A boom on a robot's wrist holds the gripper's air hose and valve cable clear of the turning tool. Its far end needs a piece that carries two bought holders.

Requirements, from the boom's centreline at its end:
- The boom is a steel tube, 35 mm square with a 3 mm wall, and is painted after the piece is joined to it.
- A conduit holder with an M8 stud, 12 mm long, stands on top. Its seat must be at least 45 mm above the centreline.
- A hose clamp with an M8 stud, 10 mm long, faces sideways, about 10 mm above the centreline.
- The load is only a free loop of hose and cable, 880 mm long, that moves with every turn of the tool.
- Indoor use, with oil and dust. Quantity 200 a year.

With so light a load, the studs and the weld set the size. A length of 45 mm square bar in S235 does the work of a bracket: saw it to 75 mm, tap two holes, break the edges and weld it on. It is the same kind of steel as the boom, so the joint is simple and both are painted together.

The bar is 10 mm wider than the tube, which leaves a 5 mm ledge on each side for the weld. The tube meets it 24 mm above its lower end, so the top seat lies 51 mm above the centreline.

The top thread is M8, 16 mm deep, for the holder's 12 mm stud. The side thread is 12 mm deep for the clamp's 10 mm stud and sits 35 mm up the bar, 11 mm above the centreline. Solid bar gives both threads full depth without nuts or inserts.

The model, in CadQuery:

```python
"""Outrigger post. z = 0 is its lower end; the boom is welded to the +Y face, with its centreline at z = 24."""

import cadquery as cq

PITCH = {3: 0.5, 4: 0.7, 5: 0.8, 6: 1, 8: 1.25, 10: 1.5, 12: 1.75, 14: 2, 16: 2, 20: 2.5}
TAP_DRILL = {3: 2.5, 4: 3.3, 5: 4.2, 6: 5, 8: 6.8, 10: 8.5, 12: 10.2, 14: 12, 16: 14, 20: 17.5}
CLAMP_STUD = 10


def spun(profile):
    """A solid of revolution about Z from corners (r, z)."""
    return cq.Workplane("XZ").polyline(profile).close().revolve(360, (0, 0), (0, 1)).val()


def tapped(size, depth, plane):
    """Blind tapped hole in a face whose outward normal is the plane's, drilled three pitches deeper than the thread."""
    r, floor = TAP_DRILL[size] / 2, -(depth + 3 * PITCH[size])
    hole = spun([(0, 1), (size / 2, 1), (size / 2, -depth), (r, -depth), (r, floor), (0, floor - 0.6 * r)])
    return hole.moved(plane.location)


OUTRIGGER_POST = (45, 75)
POST_TOP = cq.Plane((0, 0, OUTRIGGER_POST[1]), (1, 0, 0), (0, 0, 1))
POST_CLAMP = cq.Plane((-OUTRIGGER_POST[0] / 2, 0, 35), (0, -1, 0), (-1, 0, 0))

result = (
    cq.Workplane("XY")
    .box(OUTRIGGER_POST[0], OUTRIGGER_POST[0], OUTRIGGER_POST[1], centered=(True, True, False))
    .cut(tapped(8, 16, POST_TOP))
    .cut(tapped(8, CLAMP_STUD + 2, POST_CLAMP))
)
```
